This part holds the inner bearing of a powered hip joint, parallel to a drive plate 63 mm away. 600 a year, two per machine, one shape for both sides.

Positions are from the hip axis (ahead / above; minus is behind / below):
- bearing housing: 56 mm pilot on the axis, four M6 screws on a 70 mm circle
- three spacers with 12 mm spigots, 4 mm long, each held by an M8 bolt with a 17.8 mm flange under its head: 220/57, 10/57, −52/18
- cover: two M4 screws from above, at 115 and 45 ahead; its underside is 79 above
- floor: one M4 screw from below, at −55; its top is 112 below
- radial load: an estimated 6.1 kN
- linkage nuts cross the part's plane: one 68 to 87 mm from the axis, ahead and below; the other more than 80 ahead, up to 30 above
- the bearing must line up with the drive plate's
- low mass

Two of the spacers lie only 58 and 55 mm from the hip axis, so the bearing's load has a short way to go. Aluminium is enough for that and weighs a third of steel. At 8 mm, the plate takes the 4 mm spigots and still has room for M4 threads in its edge.

The outline follows the moving nuts. A ring of 45 mm radius surrounds the bearing. Ahead of it, the plate rises in a 36 mm hollow to a strip along the top, at least 41 mm above the axis, which reaches the front spacer. Behind, a narrow foot runs down to the floor's screw.

The laser cuts the blank. The 56 mm pilot seat and the three 12 mm spacer seats are then bored in one set-up, because their mutual position lines up the two bearings. Two 9 mm holes hold the plate meanwhile. All holes in its faces go straight through, so one part serves both sides.

CAD program (CadQuery, mm):

```python
"""Cheek plate. It arches over the linkage's nuts, and reaches down to the floor's screw.

The solid's origin is on the hip's axis, midway through the plate; y points behind, and z up. The constants are places in the machine, where the hip's axis is at HIP."""

from math import acos, atan2, cos, hypot, radians, sin, sqrt, tan
import cadquery as cq

SIDES = (-1, 1)  # left and right, as seen from the console's side
PITCH = {3: 0.5, 4: 0.7, 5: 0.8, 6: 1.0, 8: 1.25, 10: 1.5}  # ISO 261, coarse
CLEAR = {3: 3.4, 4: 4.5, 5: 5.5, 6: 6.6, 8: 9, 10: 11}  # ISO 273, medium
LEAD_IN = 0.5
SKIN = 1
TUBE_D = 25
COLUMN_DEPTH = 240
COLUMN_LEGS = (TUBE_D / 2, COLUMN_DEPTH - TUBE_D / 2)
HIP = cq.Vector(0, 235, 1025)
CRANK = cq.Vector(0, 145, 1040)
PLATE_T, DRIVE_X, CHEEK_X = 8, 281, 210  # their inner faces
PLATE_Y, PLATE_CORNER = (5, 305), 14
CHEEK_HOLES = [(60, 1086), (275, 1070)]  # hold it while it is bored
PILOT_D = 56
HOUSING_CIRCLE = 70
POSTS = [(15, 1082), (225, 1082), (15, 985), (COLUMN_LEGS[1], 935)]
SPACERS = [POSTS[0], POSTS[1], (287, 1043)]
SPIGOT_D = 12
BOX_Z = (912, 1105)
PLATE_LOW, PLATE_TOP = BOX_Z[0] + SKIN, BOX_Z[1] - SKIN
GUARD_SCREWS = [(DRIVE_X + PLATE_T / 2, 28), (DRIVE_X + PLATE_T / 2, 125), (CHEEK_X + PLATE_T / 2, 290)]
BOX_SCREWS = [(x + PLATE_T / 2, y) for x in (CHEEK_X, DRIVE_X) for y in (120, 190)]


def grid(width, length, centre=(0, 0)):
    return [(centre[0] + a * width / 2, centre[1] + b * length / 2) for a in SIDES for b in SIDES]


def bolt_circle(centre, diameter):
    """Four places (y, z) round an axis along x."""
    return grid(diameter / sqrt(2), diameter / sqrt(2), (centre.y, centre.z))


def outline(plane, eyes):
    """Circles (x, y, radius) joined by their tangents, anticlockwise; a negative radius is a hollow."""
    runs = []
    for (ax, ay, ar), (bx, by, br) in zip(eyes, eyes[1:] + eyes[:1]):
        turn = atan2(by - ay, bx - ax) - acos((ar - br) / hypot(bx - ax, by - ay))
        out = cos(turn), sin(turn)
        runs.append(((ax + out[0] * ar, ay + out[1] * ar), (bx + out[0] * br, by + out[1] * br)))
    shape = cq.Workplane(plane).moveTo(*runs[0][0])
    for (_, end), (following, _) in zip(runs, runs[1:] + runs[:1]):
        shape = shape.lineTo(*end).tangentArcPoint(following, relative=False)
    return shape.close()


def tap_blind(y, z, way, size, depth):
    """A thread of that depth, in a hole drilled three pitches deeper; way is 1 for up, -1 for down."""
    core, bottom = round(size - PITCH[size] + 0.01, 1) / 2, depth + 3 * PITCH[size]
    tip = bottom + core * tan(radians(31))
    profile = [(0, 0), (size / 2, 0), (size / 2, depth), (core, depth), (core, bottom), (0, tip)]
    return (
        cq.Workplane("XZ", origin=(0, y - HIP.y, z - HIP.z))
        .polyline([(r, way * d) for r, d in profile])
        .close()
        .revolve(360, (0, 0, 0), (0, 1, 0))
    )


def through_plate(points, diameter):
    """Holes (y, z) through a hip plate, whose origin is on the hip's axis."""
    return (
        cq.Workplane("YZ")
        .pushPoints([(y - HIP.y, z - HIP.z) for y, z in points])
        .circle(diameter / 2)
        .extrude(PLATE_T / 2, both=True)
    )


def hip_plate(eyes):
    """What drive plate and cheek plate share: the housing's bore and screws, the spacers' seats, and the cover's screws."""
    plate = (
        outline("YZ", [(y - HIP.y, z - HIP.z, r) for y, z, r in eyes])
        .extrude(PLATE_T / 2, both=True)
        .cut(through_plate([(HIP.y, HIP.z)], PILOT_D))
        .cut(through_plate(SPACERS, SPIGOT_D))
    )
    plate = (
        plate.edges("%CIRCLE")
        .filter(lambda e: min(abs(e.radius() - d / 2) for d in (PILOT_D, SPIGOT_D)) < 1e-4)
        .chamfer(LEAD_IN)
    )
    plate = plate.cut(through_plate(bolt_circle(HIP, HOUSING_CIRCLE), 6))
    for _, y in BOX_SCREWS[:2]:
        plate = plate.cut(tap_blind(y, PLATE_TOP, -1, 4, 9))
    return plate


r, foot = PLATE_CORNER, GUARD_SCREWS[2][1]
front, rear, top, low = PLATE_Y[0] + r, PLATE_Y[1] - r, PLATE_TOP - r, PLATE_LOW + 2
plate = (
    hip_plate([
        (front, SPACERS[0][1] - 2, r),
        (CRANK.y + 5, CRANK.z, -36),
        (HIP.y, HIP.z, 45),
        (foot - 26, 958, -16),
        (foot - 8, low, 2),
        (foot + 8, low, 2),
        (rear, top, r),
        (front, top, r),
    ])
    .cut(tap_blind(foot, PLATE_LOW, 1, 4, 9))
    .cut(through_plate(CHEEK_HOLES, CLEAR[8]))
)

result = plate
```
